A support is needed for the inner edge of a sheet-steel deck that carries two glue tanks.

- Datum: the cabinet's front left top corner; x right, y rear, z down.
- The deck is 3 mm thick, lies on z = 0, and its edge is at x = 820.
- A steel tube runs front to rear with its side face at x = 820 and its top at z = 0. A guard covers that top, so the deck can't rest there.
- Cross members close the space at y = 40 and y = 760.
- Two deck ribs, 30 mm high and 8 mm thick, arrive from the right at y = 255 and 520, and must be joined to it.
- Load: about 300 N downward, half the weight of the full tanks.
- Free room: to x = 840 and z = 40; hose openings begin beyond the first, air regulators below the second.
- 120 a year, for a welded and painted frame.

The deck ends exactly where the tube's side begins, so it needs something under its edge that stands out from that side. A flat bar on edge does this with two saw cuts: S235, 30 × 8 mm, 720 mm long, filling the space between the cross members.

The 8 mm thickness is the shelf on which the deck lies and is stitched. It ends at x = 828, clear of the hose openings. The 30 mm height gives the ribs their full end face to weld to. The bar is welded along the tube, so the tube takes the bending and the bar only passes the 300 N sideways.

An angle would give a wider shelf, but the deck doesn't need it, and its free leg would get in the way of the rib ends. There are no holes, since every joint is a weld.

The part in build123d (millimetres):

```python
"""Deck ledge. Here x runs to the rear, y to the left and z up, from the middle of the bar's front end: x = 824, y = 40, z = 15 from the cabinet's corner."""

from build123d import *

def both(offset, middle=0):
    return (middle - offset, middle + offset)


DEPTH = 800
POST = 40
OPEN_D = DEPTH - 2 * POST
STRUT_W = 30
STRUT_T = 8


def block(xs, ys, zs, mode=Mode.ADD, r=0, on=Plane.XY):
    """A rectangle with corner radius r, extruded between two heights."""
    width, height = abs(xs[1] - xs[0]), abs(ys[1] - ys[0])
    with BuildSketch(on.offset(zs[0])) as outline:
        with Locations((sum(xs) / 2, sum(ys) / 2)):
            RectangleRounded(width, height, r) if r else Rectangle(width, height)
    extrude(outline.sketch, amount=zs[1] - zs[0], dir=on.z_dir, mode=mode)


with BuildPart() as p:
    block((0, OPEN_D), both(STRUT_T / 2), both(STRUT_W / 2))

result = p.part
```
